Three cameras look out through the face of a driverless sweeper, on a carrier of about 3 kg, and their aim must not wander as the machine rattles over paving at up to 4 g. The carrier stands on four round posts of 16 diameter, at 95 to each side of the centreline and 12 above and below a level line. Behind them is a 3 mm steel face frame with an opening 780 wide at that height and solid plate out to 470 each side. Camera bodies and plugs leave a free strip from 43 below the line to 39 above it. Design the member that bridges the opening behind the frame and carries the posts; 200 a year.

The posts set the face I need: 12 + 8 = 20 above and below the line. A 50 × 30 × 3 box tube with its broad side forward, drawn with corner radii of 4, has a flat of 42 between them. Cold-formed stock is rounder, at 5 to 7, and may leave only 36; the posts' outer edges then stand 2 over the curve, with a gap of 0.3 that the weld fills. At 50 high it also fits the 82 strip between the cameras.

Stiffness matters more than strength. At 4 g the carrier pushes with 118 N. Across the 30 depth the tube, with its corners rounded as in stock, has about 5.7 cm⁴, and over the 780 opening it gives 118 × 780³ / (48 × 210,000 × 57,000) = 0.10 mm, even if its ends were free to turn.

I cut it 880 long, so each end laps 50 onto the frame, enough for a sound weld, and stays inside the plate's edge. It is S235 like the frame, sawn square, welded in the jig and powder coated.

CAD program (build123d, mm):

```python
"""Camera beam. Origin in the middle of one end: x runs along the beam, y up and z forward. The centreline is at x = 440, the posts' level line at y = 0."""

from functools import cache
from build123d import *

BEAM_L = 880
RAIL_W = 30
RAIL_H = 50
TUBE, TUBE_WALL, TUBE_R = 25, 3, 4
X = Vector(1, 0, 0)
Z = Vector(0, 0, 1)
CUT = Mode.SUBTRACT


def box_section(w, h):
    with BuildSketch() as sketch:
        RectangleRounded(w, h, TUBE_R)
        RectangleRounded(w - 2 * TUBE_WALL, h - 2 * TUBE_WALL, TUBE_R - TUBE_WALL, mode=CUT)
    return sketch.sketch


def pad(sketch, amount, direction=Z, mode=Mode.ADD, taper=0):
    extrude(sketch, amount, dir=direction, mode=mode, taper=taper)


def tube(axis, length, w=TUBE, h=TUBE):
    """Box tube from the origin along an axis; w lies along the next axis."""
    across_it = Vector(axis.Z, axis.X, axis.Y)
    pad(Plane((0, 0, 0), x_dir=across_it, z_dir=axis) * box_section(w, h), length, axis)


@cache
def make_camera_beam():
    with BuildPart() as p:
        tube(X, BEAM_L, RAIL_H, RAIL_W)
    return p.part


result = make_camera_beam()
```
